The mower's deck is raised by four bell cranks, and each turns on a 16 mm pin that crosses a frame rail. We need the piece that carries this pin in the rail.

The rail is square tube, 50 × 50 × 3 mm. The pin's axis runs level through both side walls, 6 mm above the tube's middle. The flat of the walls ends 13 mm above that axis, where the corner radius begins. You choose the holes in the rail.

The pin runs in two lined bushes, 18 mm outside and 20 mm long, one near each end. The crank's plates straddle the rail: one face lies 7.5 mm beyond the inner wall, the other 3.5 mm beyond the outer wall. They swing about 100° and must not rub.

Worst load on the pin is 2,900 N, when one crank takes an actuator's full force. Wet grass and grit are everywhere. We build 1,200 a year.

A pin held only by two 3 mm tube walls would wear them oval, so a sleeve runs through both and is welded to each. It is turned from S355 tube, which welds readily.

The crank's faces are 7.5 + 50 + 3.5 = 61 mm apart. A length of 60 mm leaves 0.5 mm at each end, and leaves a shoulder outside each wall for the weld.

The outside is 24.9 mm, for a drilled hole of 25. That hole reaches 12.5 mm above the axis and stays on the flat, which ends at 13. The bore is 18 mm for the bushes, so the wall is 3.45 mm. Welding will pull the bore out of round, so it is reamed afterwards.

The bushes share the load unevenly, but even one of 16 × 20 mm that took all 2,900 N would see only 9.1 MPa. Chamfers of 0.5 mm at both ends lead the bushes in.

The part in FreeCAD (millimetres):

```python
"""Pivot sleeve."""

import FreeCAD as App
import Part
from FreeCAD import Vector

BUSH_D = 18
SLEEVE_D, SLEEVE_FIT, SLEEVE_START, SLEEVE_END = 25, 0.1, 328, 388
outside = SLEEVE_D - SLEEVE_FIT
bore = BUSH_D
length = SLEEVE_END - SLEEVE_START
edge = 0.5

sleeve = Part.makeCylinder(outside / 2, length)
sleeve = sleeve.cut(Part.makeCylinder(bore / 2, length + 2, Vector(0, 0, -1)))
if edge:
    sleeve = sleeve.makeChamfer(edge, [e for e in sleeve.Edges if isinstance(e.Curve, Part.Circle)])

result = sleeve
Part.show(result)
```
